- Turns the metering wheel of a gumball machine from the handle's stem, nearly at right angles: one turn of the stem, 120 degrees of the wheel. The stem slopes 2 degrees down toward the wheel's axis.
- Datum: the stem's axis, and the face of the 14 mm hub that this gear sits against.
- Stem: 8.85 mm, flats 7 mm apart, ends 6.9 mm from that face. A washer, 12 mm across, is screwed hard against its end and must hold the gear on without clamping it.
- Wheel: 30 crown teeth, 11.0 mm pitch, 25 degree flanks, on a rim 3 mm wide that curves away at radius 52.5 mm. Pitch line 17.5 mm above the axis, rim centred 5.4 mm from the face. Backlash 1 mm.
- After each sale the handle goes back 10 degrees; the loaded wheel must not follow.
- A ball tube stands 13 mm from the face.
- Torque when a ball jams: 4 N m.
- 20,000 a year.

A third of 30 teeth makes ten on the gear, with module 3.5 and a pitch radius of 17.5 mm. Teeth this coarse can be die-cast in zinc and used as they come.

They are 5 mm wide, because the 3 mm rim curves away on both sides of the middle. In a jam, 4000 / 20.5 = 195 N at a tooth's tip acts 7 mm above a root about 5.3 mm thick: 195 x 7 / 23.4 = 58 MPa.

The hole does the odd job. It has the stem's section, widened so that the gear swings 4 degrees each way on the flats. These 8 degrees and the 3.3 of the backlash exceed the 10 by which the handle goes back, so the wheel stays where it is.

A recess, 15 mm wide and 2.5 deep, takes the washer. Its floor lies 0.4 mm short of the stem's end, so the screw pulls on steel and the gear floats. A conical hub fills the space to the datum face.

CAD program (CadQuery, mm):

```python
"""Drive gear. The stem's axis is z, which runs toward the stem's end; the datum face lies at z = 20.2."""

import cadquery as cq
from math import acos, cos, pi, radians, sin, sqrt, tan

MODULE = 3.5
TEETH = 10
FLANK = 25
ADDENDUM = 3
DEDENDUM = 4
BACKLASH = 1
GEAR_R = MODULE * TEETH / 2
STEM = 8.85
STEM_FLATS = 7
FLATS_PLAY = 0.04
HUB = 14
GEAR_HUB, GEAR_Z, GEAR_T, GEAR_SEAT, GEAR_SWING = 20.2, 24.2, 5, 26.7, 4  # the gear swings so many degrees each way on the flats


def slope(angle):
    return tan(radians(angle))


def boss(d, z, to, draft):
    height = abs(to - z)
    cone = cq.Solid.makeCone(
        d / 2, d / 2 - height * slope(draft), height, cq.Vector(0, 0, z), cq.Vector(0, 0, to - z)
    )
    return cq.Workplane(obj=cone)


def flatted(play, z, to, swing):  # the stem's section, or the room in which it swings
    plane = cq.Workplane("XY", origin=(0, 0, z))
    flats = plane.rect(2 * STEM, STEM_FLATS + 2 * play).extrude(to - z)
    room = flats.rotate((0, 0, 0), (0, 0, 1), -swing).union(flats.rotate((0, 0, 0), (0, 0, 1), swing))
    return room.intersect(plane.circle(STEM / 2 + play).extrude(to - z))


def roots(piece, z, r):  # rounds the inside corner on level z
    return piece.edges(cq.selectors.NearestToPointSelector((0, 0, z))).fillet(r)


def flank(r):
    pressure = acos(base / r)
    turn = pi / 2 / TEETH - BACKLASH / 4 / GEAR_R + slope(FLANK) - radians(FLANK) - tan(pressure) + pressure
    return r * sin(turn), r * cos(turn)


def spin(point, turn):
    x, y = point
    return x * cos(turn) - y * sin(turn), x * sin(turn) + y * cos(turn)


def mirrored(point):
    return -point[0], point[1]


base, root = GEAR_R * cos(radians(FLANK)), GEAR_R - DEDENDUM
foot, middle, tip = flank(base), flank(GEAR_R + 0.5), flank(GEAR_R + ADDENDUM)
start = (foot[0], sqrt(root**2 - foot[0] ** 2))
pitch = 2 * pi / TEETH

profile = cq.Workplane("XY", origin=(0, 0, GEAR_Z)).moveTo(*start)
for i in range(TEETH):
    turn = i * pitch
    profile = (
        profile.lineTo(*spin(foot, turn))
        .threePointArc(spin(middle, turn), spin(tip, turn))
        .lineTo(*spin(mirrored(tip), turn))
        .threePointArc(spin(mirrored(middle), turn), spin(mirrored(foot), turn))
        .lineTo(*spin(mirrored(start), turn))
        .threePointArc(spin((0, root), turn + pitch / 2), spin(start, turn + pitch))
    )

gear = profile.close().extrude(GEAR_T, taper=1.3)
gear = gear.cut(boss(HUB + 1, GEAR_Z + GEAR_T, GEAR_SEAT, 6))  # room for the washer
gear = roots(gear, GEAR_SEAT, 0.6)
gear = gear.union(boss(HUB + 3, GEAR_Z, GEAR_HUB, 15))
gear = roots(gear, GEAR_Z, 1)
gear = gear.cut(flatted(FLATS_PLAY, GEAR_HUB, GEAR_SEAT, GEAR_SWING))  # lost motion: the handle goes back home without the loaded wheel

result = gear
```
